Needed: the lower end wall of a meal hopper, 120 a year. It leads pig meal down to a screw trough.

Datum: the line where the wall turns from upright to sloping, on the outer face, at mid-width.

- Hopper sides: 646 mm apart inside. Their 4.8 mm rivets sit 48 mm above the datum and 14 mm inward, and at 65, 160 and 255 mm down the slope, 11 mm outside its surface.
- Upper end wall: laps the top 25 mm, to 115 mm above the datum; rivets at mid-width and 220 mm either side, 102.5 mm up.
- Trough end plate: its top edge lies 600 mm below and 319 mm inward.
- Side slopes: meet this wall from ±323 mm at 270 mm down the slope to ±130.5 mm at its foot.
- An M18 level sensor sits on the centreline, 560 mm down.
- A vibrator's channel is welded across the underside.
- Meal presses with up to 6.3 kPa. Food contact, moist air, ammonia.

Meal and damp air call for stainless, and the neighbours ask for one sheet with a single main bend, so this is 1 mm 304, laser-cut and bent. The drop of 600 mm over 319 mm sets the slope at 62°, a bend of 28° from the upright band.

The side edges carry flanges for the rivets. Along the band they turn inward 25 mm, and along the slope they turn outward, because there the rivets lie outside the surface. They also stiffen the thin sheet. Between the flanges the edges run out to within 0.2 mm of the hopper sides, so that sealant can close the joint.

From 300 mm down, the outline tapers to 139.5 mm either side of the middle at the foot. It passes the side slopes' line by 9 to 12 mm, which gives their welds something to land on. The sensor's hole is 18.5 mm.

CAD program (build123d, mm):

```python
"""Front slope."""

import math
from build123d import *

SIDES = (-1, 1)
RIVET_HOLE = 5
SKIN = 1
SHEET = 1.5


def sin(angle):
    return math.sin(math.radians(angle))


def cos(angle):
    return math.cos(math.radians(angle))


def grid(us, vs):
    return [(u, v) for u in us for v in vs]


def both(size):
    return (-size, size)


CHASSIS_X = 280
POST = 40
POST_OUTER = CHASSIS_X + POST
HOPPER_PLAY = 3
HOPPER_X = POST_OUTER + HOPPER_PLAY
SEAM_Z = 1435
SLOPE_Z = 1320
SLOPE = 62
LAP = 25
FLANGE = 25
BAND_RIVET_Z = 1368
SLOPE_RIVETS = (65, 160, 255)
SEAM_RIVET_XS = (-220, 0, 220)
RIVET_IN = 14
LEVEL_SENSOR_S = 560
HAIRLINE, RELIEF = 0.2, 0.5  # left at the walls and beside the flanges; the seams are bedded in food-grade sealant
SCREW_X = 75
TROUGH_R = 54
TROUGH_TOP = 720
TROUGH_X = SCREW_X + TROUGH_R + SHEET
SLOPE_L = (SLOPE_Z - TROUGH_TOP) / sin(SLOPE)
CUT = Mode.SUBTRACT


def layer(axis, at):
    """The sketch plane at this place on an axis: (y, z) for "x", (x, z) for "y", (x, y) for "z", or over a given plane."""
    if isinstance(axis, Plane):
        return axis.offset(at)
    return {"x": Plane.YZ.offset(at), "y": Plane.XZ.offset(-at), "z": Plane.XY.offset(at)}[axis]


def pull(sketch, axis, start, end, mode=Mode.ADD):
    """Extrudes a sketch along an axis."""
    way = layer(axis, end).origin - layer(axis, start).origin
    extrude(layer(axis, start) * sketch, amount=way.length, dir=way.normalized(), mode=mode)


def outline(points, radius=0):
    with BuildSketch() as sketch:
        with BuildLine():
            Polyline(*points, close=True)
        make_face()
        if radius:
            fillet(sketch.vertices(), radius)
    return sketch.sketch


def oblong(u0, u1, v0, v1, radius=0):
    return outline([(u0, v0), (u1, v0), (u1, v1), (u0, v1)], radius)


def circles(points, d):
    with BuildSketch() as sketch:
        with Locations(*points):
            Circle(d / 2)
    return sketch.sketch


def holes(axis, points, d, start, end):
    pull(circles(points, d), axis, start, end, CUT)


def fold(axis, points, t, start, end, radius=None):
    """Bent sheet. Its section lies to the left of the line through the points; the inside radius is one thickness unless given."""
    line = [Vector(p) for p in points]
    lefts = [Vector(0, 0, 1).cross(b - a).normalized() for a, b in zip(line, line[1:])]
    other = [p + (m + n) * (t / (1 + m.dot(n))) for p, m, n in zip(line, lefts[:1] + lefts, lefts + lefts[-1:])]
    with BuildSketch() as section:
        with BuildLine():
            Polyline(*line, *other[::-1], close=True)
        make_face()
        for k in range(1, len(line) - 1):
            inside, outside = (other[k], line[k]) if lefts[k - 1].cross(lefts[k]).Z > 0 else (line[k], other[k])
            fillet(section.vertices().sort_by_distance(inside)[0], radius or t)
            fillet(section.vertices().sort_by_distance(outside)[0], (radius or t) + t)
    pull(section.sketch, axis, start, end)


ON_SLOPE = Plane((0, 0, 0), (1, 0, 0), (0, -cos(SLOPE), sin(SLOPE)))
UNDER_SLOPE = Plane((0, 0, 0), (-1, 0, 0), (0, -sin(SLOPE), -cos(SLOPE)))
SLOPE_RIVET_OUT = 11
fitted = True

band, flat = SEAM_Z - SLOPE_Z, HOPPER_X - 2 * SKIN
with BuildPart() as slope:
    fold("x", [(0, band), (0, 0), (SLOPE_L * cos(SLOPE), -SLOPE_L * sin(SLOPE))], SKIN, -flat, flat)
    fold("z", [(-HOPPER_X, FLANGE), (-HOPPER_X, 0), (HOPPER_X, 0), (HOPPER_X, FLANGE)], SKIN, 10, band - LAP - 5)
    fold(ON_SLOPE, [(HOPPER_X, -22), (HOPPER_X, SKIN), (-HOPPER_X, SKIN), (-HOPPER_X, -22)], SKIN, -45, -275)
    # between and above the flanges it reaches the side walls
    fold("x", [(0, 10 - RELIEF), (0, 0), ((45 - RELIEF) * cos(SLOPE), (RELIEF - 45) * sin(SLOPE))], SKIN, *both(HOPPER_X - HAIRLINE))
    pull(oblong(*both(HOPPER_X - HAIRLINE), band - LAP - 5 + RELIEF, band), "y", 0, SKIN)
    for s in SIDES:
        pull(outline([(s * flat, 300), (s * flat, SLOPE_L), (s * (TROUGH_X + 9), SLOPE_L)]), UNDER_SLOPE, 1, -3, CUT)
    rivets = [ON_SLOPE.from_local_coords((0, -SLOPE_RIVET_OUT, -s)) for s in SLOPE_RIVETS]
    holes("x", [(p.Y, p.Z) for p in rivets] + [(RIVET_IN, BAND_RIVET_Z - SLOPE_Z)], RIVET_HOLE, -HOPPER_X, HOPPER_X)
    holes("y", grid(SEAM_RIVET_XS, [band - LAP / 2]), RIVET_HOLE, 0, SKIN)
    if fitted:
        holes(UNDER_SLOPE, [(0, LEVEL_SENSOR_S)], 18.5, 1, -3)

result = slope.part
```
